A small stepper motor's shaft runs in two bearings, one in the housing's front and one in its rear plate. One design must serve both places. Heights are from the sheet face on which the bearing rests.

- Shaft: 2 mm h6, up to 1,500 rpm, both directions.
- Seat: 5 H7 hole in 0.6 mm steel sheet; the bearing must stay put under 4.4 N along the axis, either way.
- Front place: it also centres the motor in a 7 mm hole in a plate up to 1 mm thick. A 5 mm thrust washer runs on its inner end, 1 mm below the datum.
- Rear place: a 5 mm washer runs on its other end, 1.4 mm above the datum.
- Radial load: 6.4 N at worst. The two seats may stand 0.15 mm out of line.
- No relubrication; the motor's inside may pass 100 °C.
- 2,000,000 a year.

At 1,500 rpm the shaft's surface moves at only 0.16 m/s, so an oil-filled sleeve is enough. It is pressed from bronze powder, sintered, sized and oiled. No cutting follows, which would smear the pores shut.

The 7 mm collar, 1.4 mm high, is the pilot at the front and the washer's seat at the rear. The spigot is 5.04 mm across, with a tapered lead-in, and presses into the sheet.

That press squeezes the bore under the spigot, so the bore there is relieved to 2.1 mm. The shaft runs only on a 1.1 mm land inside the collar, at 2.02 mm. The load is then 6.4 / (2 × 1.1) = 2.9 MPa. The short land also lets the shaft tilt slightly when the two seats are out of line. The collar's chamfer ends in a small flat, so the powder punch has no feather edge there. The bore's two chamfers each end in a flat too, 0.15 mm wide like the collar's: run out to nothing against the core rod, they would leave each punch a feather edge, which soon chips. The end faces then begin at 2.62 mm across on the collar and 2.7 mm on the spigot, which leaves the 5 mm washers a ring over 1 mm wide to run on.

The part in CadQuery (millimetres):

```python
"""Bearing."""

import cadquery as cq

SHAFT_D = 2  # 2 h6, the standard motor shaft for a pressed-on pinion
BEARING_BORE = SHAFT_D + 0.02  # 2 E7, as sintered bushes are sized
BEARING_LAND = 1.1  # the length of bore that carries the shaft, in the collar
RELIEF_D = 2.1  # the rest of the bore, under the spigot that the seat squeezes
COLLAR_D = 7  # the pilot for a 7 mm chassis hole
COLLAR_H = 1.4
BEARING_CHAMFER = 0.15
SEAT_D = 5
SEAT_PRESS = 0.04
SPIGOT_H = 1
SPIGOT_LEAD_IN, SPIGOT_TAPER = 0.3, 0.1
bore_d = BEARING_BORE

bore, seat, collar = bore_d / 2, (SEAT_D + SEAT_PRESS) / 2, COLLAR_D / 2
c, top, end = BEARING_CHAMFER, COLLAR_H, -SPIGOT_H
relief, land_from = RELIEF_D / 2, top - c - BEARING_LAND

# The collar's and the bore's chamfers end in flats, so that the powder punches have no feather edge
profile = [
    (bore, land_from), (relief, land_from - (relief - bore)),
    (relief, end + c), (relief + c, end + c), (relief + 2 * c, end),
    (seat - SPIGOT_TAPER, end), (seat, end + SPIGOT_LEAD_IN), (seat, 0),
    (collar, 0), (collar, top - c), (collar - c, top - c), (collar - 2 * c, top),
    (bore + 2 * c, top), (bore + c, top - c), (bore, top - c),
]
bearing = cq.Workplane("XZ").polyline(profile).close().revolve(360, (0, 0, 0), (0, 1, 0))

result = bearing
```
